Between a drone's propeller motor and the printed nylon pod that carries it we want a separate seat, so that the motor's screws never clamp on nylon. 400 a year, four per aircraft.

All positions are from the motor's axis. The motor's base is 30 mm across, with four M3 threads 4 mm deep on a 25 mm circle, at 0, 90, 180 and 270 degrees. The screws are M3 x 6 and come from below. The shaft is 4 mm and its end must stay free. The pod offers four M2.5 threaded inserts at 18.5 mm radius, at 45 degrees to the motor's screws. Three motor leads, 1.8 mm thick, drop past the seat side by side at x = 17.5 mm, y = -4, 0 and 4.

The motor pulls with 20 N along its axis and turns against 0.45 N m. It gets warm and shakes at up to 100 Hz.

Two bolt circles have to be joined, flat and stiff, with metal under the warm motor. A laser-cut plate of 6061, tumbled and anodised, does it without further machining.

I make it 2 mm thick. An M3 x 6 screw then enters the base by exactly its 4 mm of thread. The torque puts 0.45 / (4 x 0.0185) = 6 N on each pod screw, and the thrust 5 N. With 2.5 mm from the screw to the disc's edge, a 7 mm lug bends at about 3 MPa.

A plain disc that reached the pod's screws would be 44 mm across and would block the leads. So the middle is a 32 mm disc, just larger than the motor's base, and four 7 mm lugs reach out to the inserts. The leads pass between two lugs, 0.6 mm off the disc's edge. A 9 mm hole in the middle keeps clear of the shaft. Screw holes are 3.4 and 2.9 mm.

The model, in CadQuery:

```python
"""Motor seat."""

import math
import cadquery as cq

CLEAR = {2: 2.4, 2.5: 2.9, 3: 3.4}
POD_SCREW_R = 18.5
SEAT_T = 2
SEAT_D = 32
SEAT_LOBE = 7
MOTOR_PCD = 25
SHAFT_D = 4


def sin(a):
    return math.sin(math.radians(a))


def cos(a):
    return math.cos(math.radians(a))


def polar(r, a):
    return r * cos(a), r * sin(a)


def circle_of(r, count, first=0):
    return [polar(r, first + k * 360 / count) for k in range(count)]


POD_SCREWS = circle_of(POD_SCREW_R, 4, 45)
MOTOR_SCREWS = circle_of(MOTOR_PCD / 2, 4)

part = cq.Workplane("XY").circle(SEAT_D / 2).extrude(SEAT_T)
for angle in (45, 135):
    part = part.union(
        cq.Workplane("XY")
        .slot2D(2 * POD_SCREW_R + SEAT_LOBE, SEAT_LOBE, angle)
        .extrude(SEAT_T)
    )

result = (
    part.faces(">Z")
    .workplane(origin=(0, 0, 0))
    .hole(2 * (SHAFT_D + 0.5))
    .pushPoints(MOTOR_SCREWS)
    .hole(CLEAR[3])
    .pushPoints(POD_SCREWS)
    .hole(CLEAR[2.5])
)
```
